Two ball bearings (20 × 37 × 9 mm) on a 20 mm shaft in a robot's wrist must stay 96 mm apart between their facing sides. This piece keeps their inner rings at that distance and turns with the shaft at up to 4,125 rpm in gear oil. The inner rings are 25.4 mm across their shoulders; nothing may touch the balls or outer rings, and oil flows through both bearings. 800 a year are needed.

Only the length has to be exact, so a plain sleeve does the job: drawn bar, drilled through and faced at both ends to 96 mm on the lathe.

The outside is 24 mm, which stays inside the 25.4 mm shoulders wherever the sleeve sits on the shaft. The 21 mm bore has 0.5 mm of room round the shaft. It slides on over the full length without scoring the ground surface, and the bore needs no fit. But that room also lets the sleeve sit 0.5 mm off centre. At 25 mm its edge would then stand 12.5 + 0.5 − 12.7 = 0.3 mm past the shoulders; at 24 mm it reaches 12 + 0.5 = 12.5 mm from the axis and stays 0.2 mm inside them. The outer rings are about 20 + 37 − 25.4 = 31.6 mm across their shoulders, so the whole gap between the rings, 15.8 − 12.7 = 3.1 mm, stays open for oil, and the balls lie about 2 mm behind the rings' faces. The sleeve therefore bears on the inner rings alone.

That leaves a 1.5 mm wall and π / 4 × (24² − 21²) = 106 mm² to pass thrust from ring to ring. Free-cutting steel faces cleanly and square. It runs in oil, so it has no coating that could flake into the bearings.

The part in FreeCAD (millimetres):

```python
"""Bearing spacer."""

import FreeCAD as App
import Part
from FreeCAD import Vector

BEARINGS = {6201: (12, 32, 10), 6800: (10, 19, 5), 6809: (45, 58, 7), 6900: (10, 22, 6), 6901: (12, 24, 6), 6904: (20, 37, 9), 6906: (30, 47, 9)}
A5_TUBE = (20, 13)
A5_BEARINGS = (-157, -52)

bore = A5_TUBE[0] + 1  # inside the inner rings' shoulders, even off centre
d = 24
z0, z1 = 0, A5_BEARINGS[1] - A5_BEARINGS[0] - BEARINGS[6904][2]

part = Part.makeCylinder(d / 2, z1 - z0, Vector(0, 0, z0))
result = part.cut(Part.makeCylinder(bore / 2, z1 - z0 + 2, Vector(0, 0, z0 - 1)))
Part.show(result)
```
